Two points beside the spire of a gel imaging cabinet's front frame need tying to the roof of the plastic chamber behind it, which takes 2,000 parts a year. Measured from the middle of the frame's boss face, where a pilot takes a 4.2 mm tapping screw from behind, the roof lies 12 mm below, give or take 2 mm, and has a 4.5 mm hole 8 mm further back for a 3.5 x 13 mm tapping screw from inside, through 5 mm of roof and a 0.8 mm washer. A metal plate on the roof leaves almost 12 mm toward the cabinet's middle, the roof starts to round off about 3 mm toward the cabinet's side, and a 35 N forward pull on the door may all reach one point.

This is a small block that turns a screw in the roof into a screw seat facing the frame. It is milled from ABS, which needs no mould at 2,000 a year. It is 18 mm wide, so it clears the metal plate by almost 3 mm, and 20 mm long, with a round top. Up to 6 mm of its foot overhangs the roof's rounded edge, with a gap of up to 1.2 mm, but its screw stands on the flat.

The roof's height varies, so the frame's screw passes through an upright slot, 5 mm wide and 9 mm high, which lets a 4.2 mm screw sit 2.4 mm high or low. A slotted recess 4 mm deep sinks its head.

The 2.8 mm pilot in the foot is 8.5 mm deep and just opens into the slot; the roof screw reaches 13 - 5 - 0.8 = 7.2 mm and ends 0.3 mm short of it. With the roof 2 mm low, a 35 N pull, 14 mm up, tips the lug about its front edge and loads that screw with 35 x 14 / 8 = 61 N. The screw's point, about 3 mm long, hardly holds; over the other 3.14 x 3.5 x 4.2 = 46 mm² of thread that is 1.3 MPa, which is little for ABS.

The part in CadQuery (millimetres):

```python
"""Lug. Screwed on, as a rotational moulding gives no solid lug"""

import cadquery as cq

TOP_Z = 771
LUG_Z = 783
LUG_R = 9
LUG_LONG = 20
LUG_SINK = (10, 4)
LUG_SLOT, LUG_SET = 5, 3  # slotted for the scatter of the housing's height
LUG_SCREW_Y, LUG_PILOT, LUG_PILOT_D = 20, 8.5, 2.8
RIM_Y = 12


def upright(y):
    """A workplane across the product at depth y: (x, z), facing the user."""
    return cq.Workplane("XZ", origin=(0, y, 0))


lug = (
    cq.Workplane("XZ")
    .moveTo(-LUG_R, 0)
    .threePointArc((0, LUG_R), (LUG_R, 0))
    .lineTo(LUG_R, TOP_Z - LUG_Z)
    .lineTo(-LUG_R, TOP_Z - LUG_Z)
    .close()
    .extrude(-LUG_LONG)
)
for wide, long, deep in ((LUG_SINK[0], LUG_SET, LUG_SINK[1]), (LUG_SLOT, LUG_SET + 1, LUG_LONG)):
    lug = lug.cut(upright(LUG_LONG).slot2D(long + wide, wide, 90).extrude(deep))

pilot = (
    cq.Workplane("XY", origin=(0, LUG_SCREW_Y - RIM_Y, TOP_Z - LUG_Z))
    .circle(LUG_PILOT_D / 2)
    .extrude(LUG_PILOT)
)

result = lug.cut(pilot)
```
